Background: one motor drives a heater's fan and, from its rear shaft, a small fuel pump. This part links motor and pump shaft inside the motor's collar.

- Datum: the face of the motor's rear bearing boss, on the common axis.
- Motor shaft: 12.7 mm, flat 5.2 mm from the axis, ending 12 mm from the datum.
- Pump shaft: 8 mm, flat 3 mm from the axis, coming the other way and ending 15 mm from the datum.
- The pump's spigot face is 28 mm from the datum. The collar's bore is 32 mm.
- The pump delivers 60 L/h at 7.6 bar, at 1,725 rpm.
- It must forgive small errors of alignment, and slide on without tools as the pump is fitted.
- Kerosene vapour and motor warmth.
- 3,000 a year.

The pump's output is 60 L/h × 7.6 bar = 13 W. At 181 rad/s that is 0.07 N·m, and with losses perhaps twice as much. A plastic sleeve on the shafts' flats carries this easily, so I mould it in acetal, which withstands kerosene and slides on steel.

It has a D-shaped socket at each end, 11.5 mm deep for the motor and 12.5 mm for the pump, with a 2 mm web between. The web keeps the sleeve from wandering along either shaft. Each shaft end stops 0.5 mm short of it.

At their mouths the sockets are 0.4 mm wider than the shafts and 0.2 mm clear of the flats. This takes up misalignment and lets the pump slide on.

The outside steps from 19 to 14 mm where the shafts change, so the round walls stay between 2.5 and 3 mm and cool evenly; only beside the flats are they thicker. At 26 mm long, it has 1 mm free at each end.

The part in CadQuery (millimetres):

```python
"""Pump coupling. z = 0 is its motor end, 1 mm from the face of the motor's bearing boss; z runs toward the pump."""

import math

import cadquery as cq

SHAFT_D = 12.7
SHAFT_FLAT = 5.2
PUMP_SHAFT = 8
PUMP_FLAT = 3


def turned(*outline):
    return (
        cq.Workplane("XZ")
        .polyline(outline)
        .close()
        .revolve(360, (0, 0, 0), (0, 1, 0))
    )


def d_shaft(d, flat, z0, z1, draft=0):
    x = math.sqrt((d / 2) ** 2 - flat**2)
    return (
        cq.Workplane("XY", origin=(0, 0, z0))
        .moveTo(-x, flat)
        .threePointArc((0, -d / 2), (x, flat))
        .close()
        .extrude(z1 - z0, taper=draft)
    )


coupling = (
    turned((0, 0), (9.5, 0), (9.2, 13.5), (7, 13.5), (6.7, 26), (0, 26))
    .cut(d_shaft(SHAFT_D + 0.4, SHAFT_FLAT + 0.2, 0, 11.5, 0.6))
    .cut(d_shaft(PUMP_SHAFT + 0.4, PUMP_FLAT + 0.2, 26, 13.5, 0.6))
)

result = coupling
```
